- Joins a robot's last joint to its tool flange. Datum: the face toward the joint; the tool flange's face lies 9 mm away. Angles count from the locating screw.
- Joint side: a spigot Ø54.96 × 5.5 enters. Eight M3 screws on Ø62, from 22.5° in steps of 45°, reach 6.5 mm in. An M2.5×10 locating screw enters radially, 3.5 mm behind the face, its head seated at radius 34.8.
- Tool side: the flange is Ø75 with a Ø56 mouth. It has M3 threads on Ø65 at 45°, 135°, 225° and 315°, and a Ø3 dowel on the same circle at 90°, 4 mm proud.
- Wires pass through the middle.
- It carries 5 kg, and 50 N m of torque when the brake catches.
- 2,000 a year; bare hands and splash.

Everything here is round or on a circle, so it is turned from 6061-T6 tube, then drilled, slotted and anodised.

The joint side is bored Ø55, 6 mm deep, for the spigot. On the other side a Ø55.96 pilot, 2 mm long, centres the ring in the flange's mouth. Because the pilot centres, the dowel must not: its slot is 3.6 mm long radially and 3.04 mm wide, so it only sets the angle.

The M3 socket heads sink into 3.5 mm counterbores and lie 0.5 mm below the joint face. They sit midway between the eight seam threads, where there is most metal.

At 1.3 N m of tightening, the four screws hold 4 × 2.2 kN × 0.15 × 32.5 mm = 43 N m by friction. In the hardest catch the dowel takes the remaining 7 N m, about 0.2 kN. The Ø48 bore leaves the wires free.

Fitted dry, the ring lets splash creep between the flat faces and past the pilot, which has 0.04 mm of play. So a thin bead of sealant is laid all round inside the flange's mouth, just before the ring goes on. The pilot pushes it inward; on the pilot itself, the mouth's edge would wipe it back onto the flat faces, which stay dry, for their friction. The joint's spigot gets sealant too, as the slot and the screw holes let splash through to that side.

The part in build123d (millimetres):

```python
"""Tool ring. The pilot centres it on the tool flange; the dowel, in a radial slot, only clocks it."""

import math
from functools import cache
from types import SimpleNamespace
from build123d import *

LARGE = SimpleNamespace(
    name="Large", barrel_d=118, neck_d=116, port=70, out=70.5, mouth=-60.5, blend=1.5, arch_top=-27, arch_r=45, arch_slope=35,
    rim=44.5, lip_d=None, top=81, bead_d=122.5, cap_wall=2.5, cap_edge=9, post_circle=100, posts=(45, 135, 225, 315), recess_d=11,
    rim_d=115, rim_t=3,
    # spigot and pillars of the cap, posts of the encoder board, and the seam band's foot
    cap_seat=116, pillar=28, top_post=12, low_post=17, reader_posts=(60, 180, 300), band_foot=1.5,
    # seam
    flange_t=6, seam_circle=99, seam_count=12, seam_m=4, seam_screw=14, seam_depth=10.5, key_d=8.6, twist=10,
    spigot_d=90, spigot=7, port_room_d=80, lock_m=3, lock_screw=12, lock_at=4, lock_seat=54.5, hub_d=88,
    # strain wave unit, size 25
    size=25, ratio=121, rated=133, peak=207, speed=223, gear_d=110, spline_d=85, pitch_d=64, pilot_d=68, race_d=89, brim_d=87,
    spline=-59, spline_t=10, race=-48, brim_t=3.5, shoulder=-25, gear_m=4, gear_screw=30, gear_depth=9.5, gear_circle=102, gear_count=12,
    spline_circle=77, spline_count=16, cam_m=3, cam_screw=10, cam_circle=28, cam_web=4, nose=-50,
    # motor, bearings and seal (bore, outside, width)
    stator_d=85, stator_bore=52, rotor_bore=35, stack=(-8.5, 14.5), winding=6.5, front_bearing=(35, 47, 7), rear_bearing=(30, 42, 7), tube_bearing=(17, 23, 4), seal=(35, 47, 7),
    plate_d=93, plate_t=9, sleeve_d=94, sleeve_bore=82, room_d=109, floor=-11, deck=26, shaft_bore=21, tail_flats=27, deck_circle=100, wave_w=2, preload=40,
    # slip clutch of the brake: two nested disc springs (outside, bore, thickness, free height), pressed 0.7 to 305 N, and DIN 471 circlips;
    # it slips at 220 N m at the joint, twice the shoulder's 108 N m with 5 kg at full reach, and is tested for 160 to 300 on the bench
    disc=(46.5, 30.5, 0.6, 1.5), discs=2, disc_gap=1.4, clutch_d=47, washer_t=1.5, clip_t=1.5, clip_groove=28.6, clip_back=3.5, clip_lug=5,
    # brake, encoders, boards and cable way
    pin_r=44, pin_angle=108, spokes=6, ring_d=65, pole_pairs=64, tube_d=19, tube_bore=14, board_d=108, way_r=12, lead_r=9, lead_angle=256, data_angle=285, reader_angle=285, bush_bore=12,
    ring_clip=SimpleNamespace(clip_t=1, clip_groove=16.2, clip_back=2.3, clip_lug=3.8),
    # sockets of the drive board (x, y, the way the mouth faces)
    sockets=dict(tube=(0, 31, 270), port=(22, -21, 40), tube_can=(15, 21, 235), port_can=(31, 19, 310), motor=(-28, -15, 270), brake=(-20.5, 39, 75), fused=(3, -28, 90)),
    # free lengths of the leads to them
    tails=dict(tube=32, port=32, fused=29, tube_can=24, port_can=24, motor=80, brake=22, data=18), motor_wire="AWG16 PTFE", amps=12,
    # slack turn of the harness behind the port (angle, radius, depth)
    loop=((35, 32, 18), (80, 32, 15), (130, 30, 10), (180, 28, 7), (235, 27, 10), (290, 24, 16), (335, 13, 16), (0, 2, 8)),
)
SMALL = SimpleNamespace(
    name="Small", barrel_d=77, neck_d=75, port=48, out=54.5, mouth=-45, blend=2, arch_top=-24, arch_r=49, arch_slope=45,
    rim=30, lip_d=78.6, top=60, bead_d=81, cap_wall=2, cap_edge=5, post_circle=63, posts=(60, 180, 300), recess_d=9,
    rim_d=75, rim_t=4.5,
    # spigot and pillars of the cap, and posts of the encoder board; the seam band stands on the flange's full rim
    cap_seat=76.6, pillar=27, top_post=9, low_post=16, reader_posts=(40, 220, 320), band_foot=0,
    # seam
    flange_t=5.5, seam_circle=62, seam_count=8, seam_m=3, seam_screw=12, seam_depth=8, key_d=6.8, twist=12,
    spigot_d=55, spigot=6, port_room_d=48, lock_m=2.5, lock_screw=10, lock_at=3.5, lock_seat=34.8, hub_d=53,
    # strain wave unit, size 14
    size=14, ratio=101, rated=13.5, peak=34, speed=237, gear_d=70, spline_d=50, pitch_d=36, pilot_d=38, race_d=53, brim_d=53,
    spline=-46, spline_t=6, race=-37.5, brim_t=2.5, shoulder=-22.5, gear_m=3, gear_screw=20, gear_depth=7, gear_circle=64, gear_count=8,
    spline_circle=44, spline_count=8, cam_m=2, cam_screw=8, cam_circle=16, cam_web=3, nose=-40,
    # motor, bearings and seal (bore, outside, width)
    stator_d=50, stator_bore=31, rotor_bore=22, stack=(-10.5, 2.5), winding=3.5, front_bearing=(20, 32, 7), rear_bearing=(20, 27, 4), tube_bearing=(10, 15, 4), seal=(20, 28, 4),
    plate_d=57, plate_t=7.5, sleeve_d=58, sleeve_bore=48, room_d=70, floor=-11, deck=9, shaft_bore=12, tail_flats=18, deck_circle=61, wave_w=1.2, preload=20,
    # slip clutch of the brake: one disc spring (outside, bore, thickness, free height), pressed 0.5 to 80 N, and DIN 471 circlips;
    # it slips at 33 N m at the joint, against 12 N m with 5 kg 100 mm off the flange, and is tested for 20 to 50 on the bench
    disc=(31.7, 20.4, 0.4, 1.1), discs=1, disc_gap=0.6, clutch_d=32, washer_t=0.8, clip_t=1.2, clip_groove=19, clip_back=2.6, clip_lug=4,
    # brake, encoders, boards and cable way
    pin_r=26.5, pin_angle=120, spokes=4, ring_d=34, pole_pairs=32, tube_d=11, tube_bore=8, board_d=69, way_r=9, lead_r=6, lead_angle=256, data_angle=90, reader_angle=87, bush_bore=7,
    ring_clip=SimpleNamespace(clip_t=1, clip_groove=9.6, clip_back=1.8, clip_lug=3.3),
    # sockets of the drive board (x, y, the way the mouth faces)
    sockets=dict(tube=(2, -23, 90), port=(14, -18, 50), tube_can=(11, 14, 235), port_can=(22, 16, 290), motor=(-17, -9, 270), brake=(-19.5, 18.5, 85)),
    # free lengths of the leads to them
    tails=dict(tube=26, port=26, tube_can=18, port_can=18, motor=68, brake=22, data=18), motor_wire="AWG22 PTFE", amps=2,
    # slack turn of the harness behind the port (angle, radius, depth)
    loop=((55, 18, 14), (110, 18, 11), (165, 15, 7), (220, 11, 7), (260, 4, 6)),
)
CAP_PLAY = 0.2
BAND_T = 1
SLIDER_T = 1
FIT = 0.04
LEAD_IN = 0.5
PLATE_WEB = 2
REAR_T = 7
REAR_LIP = 1
WAVE_GAP = 1.5
PIN_HEAD = 2
GUIDE_H = 10
STAR_T = 2
STAR_GAP = 0.5
CLIP_PLAY = 0.1
RING_T = 4.9
RING_GAP = 1.6
BOARD_T = 1.6
for j in (LARGE, SMALL):
    j.step_d = j.neck_d - 2 * (BAND_T + SLIDER_T)
    j.front = j.shoulder + j.plate_t  # back of the front plate
    j.front_seat = j.shoulder + PLATE_WEB  # floor of its bearing's seat
    j.collar = j.front_seat + j.front_bearing[2]  # the shaft's shoulder behind that bearing
    j.rear = j.deck + REAR_T  # top of the rear plate
    j.rear_seat = j.rear - REAR_LIP - WAVE_GAP - j.rear_bearing[2]
    j.star = j.deck + GUIDE_H + PIN_HEAD + STAR_GAP
    j.washers = (j.star - j.washer_t, j.star + STAR_T)
    j.clips = (j.washers[0] - j.disc_gap - j.clip_t, j.washers[1] + j.washer_t)
    j.disc_free = j.disc[3] + (j.discs - 1) * j.disc[2]  # free height of the stack
    j.motor_ring = j.clips[1] + j.clip_t
    j.tail_d, j.tail = j.rear_bearing[0], j.motor_ring + RING_T
    j.reader = j.rear + j.low_post  # underside of the encoder board
    j.output_ring = j.reader + BOARD_T + RING_GAP
    j.board = j.rear + j.pillar  # underside of the drive board
    j.boss = j.board + BOARD_T + j.top_post  # underside of the cap's screw seats
    j.tube_from, j.tube_to = -j.out + 2.5, j.output_ring + RING_T + 0.5
    j.web = -j.out + 0.5  # seat of the output screws
    j.race_depth = j.web + j.gear_screw + 1 - j.spline - j.spline_t  # of their threads in the reducer
    j.journal, j.tube_seat = j.tube_bearing[0], j.tail - j.tube_bearing[2]  # the cable tube's turned ends, and the floor of its bearing's seat
    j.ring_groove = (j.output_ring - j.ring_clip.clip_t, j.output_ring + CLIP_PLAY)  # for the circlip under the output encoder's ring
    j.gasket_d = j.cap_seat - 2 * CAP_PLAY
    j.band = j.rim_t - j.out  # the seam band's lower edge
    j.bracket = (j.bush_bore / 2 - 0.5, j.board_d / 2 - j.way_r + 3)  # outer faces of its two tie eyes
    j.bracket_screws = (j.bracket[0] + 7.5, j.bracket[1] - 7.5)
KEY_D = 3
TOOL_RING_T = 9
TOOL_ROOM_D = 56
TOOL_PILOT = 2  # enters a bead of sealant in the tool flange's mouth
TOOL_SCREW_CIRCLE = 65
TOOL_SCREW_SEAT = 3.5
TOOL_SLOT = 3.6  # length of the tool ring's slot for the dowel
METRIC = {2: (0.4, 2.4, 3.8, 1.5), 2.5: (0.45, 2.9, 4.5, 2), 3: (0.5, 3.4, 5.5, 2.5), 4: (0.7, 4.5, 7, 3), 6: (1, 6.6, 10, 5)}
UP = (Align.CENTER, Align.CENTER, Align.MIN)
DOWN = (Align.CENTER, Align.CENTER, Align.MAX)


def sin(angle):
    return math.sin(math.radians(angle))


def cos(angle):
    return math.cos(math.radians(angle))


def tan(angle):
    return math.tan(math.radians(angle))


def polar(r, angle, z=0):
    return (r * cos(angle), r * sin(angle), z)


def evenly(count):
    """Angles of a screw ring that straddles the x axis."""
    return [(k + 0.5) * 360 / count for k in range(count)]


def ring(circle, angles, z=0, turn=Location()):
    return [Pos(*polar(circle / 2, a, z)) * turn for a in angles]


def broken(corners):
    """A turned outline of (diameter, z) or (diameter, z, chamfer) corners, as (radius, z) points."""
    points = [Vector(c[0] / 2, c[1]) for c in corners]
    out = []
    for k, (corner, p) in enumerate(zip(corners, points)):
        sides = (points[k - 1], points[(k + 1) % len(points)])
        out += [p + (q - p).normalized() * corner[2] for q in sides] if len(corner) > 2 else [p]
    return [(round(p.X, 4), round(p.Y, 4)) for p in out]


def section(corners):
    """The half section of a turned outline, to be revolved about z."""
    with BuildSketch(Plane.XZ) as sketch:
        with BuildLine():
            Polyline(broken(corners), close=True)
        make_face()
    return sketch.sketch


def drill_depth(m, depth):
    return depth + 3 * METRIC[m][0]


@cache
def tapped(m, depth):
    """A blind tapped hole, down from z = 0, with the run-out and point of its drill."""
    core, deep = m - METRIC[m][0], drill_depth(m, depth)
    with BuildPart() as hole:
        revolve(section([(0, 0), (m, 0), (m, -depth), (core, -depth), (core, -deep), (0, -deep - core / 2 * tan(20))]), Axis.Z)
    return hole.part


def lock_place(j):
    return Pos(j.lock_seat, 0, -j.lock_at) * Rot(0, 90, 0)


def port_bore(j):
    return [(0, 0), (j.spigot_d + 2 * LEAD_IN, 0), (j.spigot_d, -LEAD_IN), (j.spigot_d, -j.spigot), (0, -j.spigot)]


def port_cuts(j):
    """Spigot bore, seam screw ring and locating screw hole, under a port face at z = 0."""
    with BuildPart() as cuts:
        revolve(section(port_bore(j)), Axis.Z)
        with Locations(ring(j.seam_circle, evenly(j.seam_count))):
            add(tapped(j.seam_m, j.seam_depth))
        with Locations(lock_place(j)):
            Cylinder(METRIC[j.lock_m][2] / 2 + 0.25, 6, align=UP)
            Cylinder(j.lock_m / 2, j.lock_screw, align=DOWN)
    return cuts.part


def tool_ring_outline():
    j, low = SMALL, -TOOL_RING_T - TOOL_PILOT
    return [(j.port_room_d, low, LEAD_IN), (TOOL_ROOM_D - FIT, low, LEAD_IN), (TOOL_ROOM_D - FIT, -TOOL_RING_T), (j.neck_d, -TOOL_RING_T, 0.3), (j.neck_d, 0, 0.3),
            (j.spigot_d, 0, LEAD_IN), (j.spigot_d, -j.spigot), (j.port_room_d, -j.spigot)]


with BuildPart() as part:
    revolve(section(tool_ring_outline()), Axis.Z)
    with Locations(ring(SMALL.seam_circle, evenly(SMALL.seam_count))):
        Hole(SMALL.seam_m / 2)
    add(port_cuts(SMALL), mode=Mode.SUBTRACT)
    with Locations(ring(TOOL_SCREW_CIRCLE, evenly(4))):
        CounterBoreHole(METRIC[3][1] / 2, 3, TOOL_SCREW_SEAT)
    with BuildSketch():
        with Locations(ring(TOOL_SCREW_CIRCLE, [90])):
            SlotOverall(TOOL_SLOT, KEY_D + FIT, rotation=90)
    extrude(amount=-TOOL_RING_T, mode=Mode.SUBTRACT)

result = part.part
```
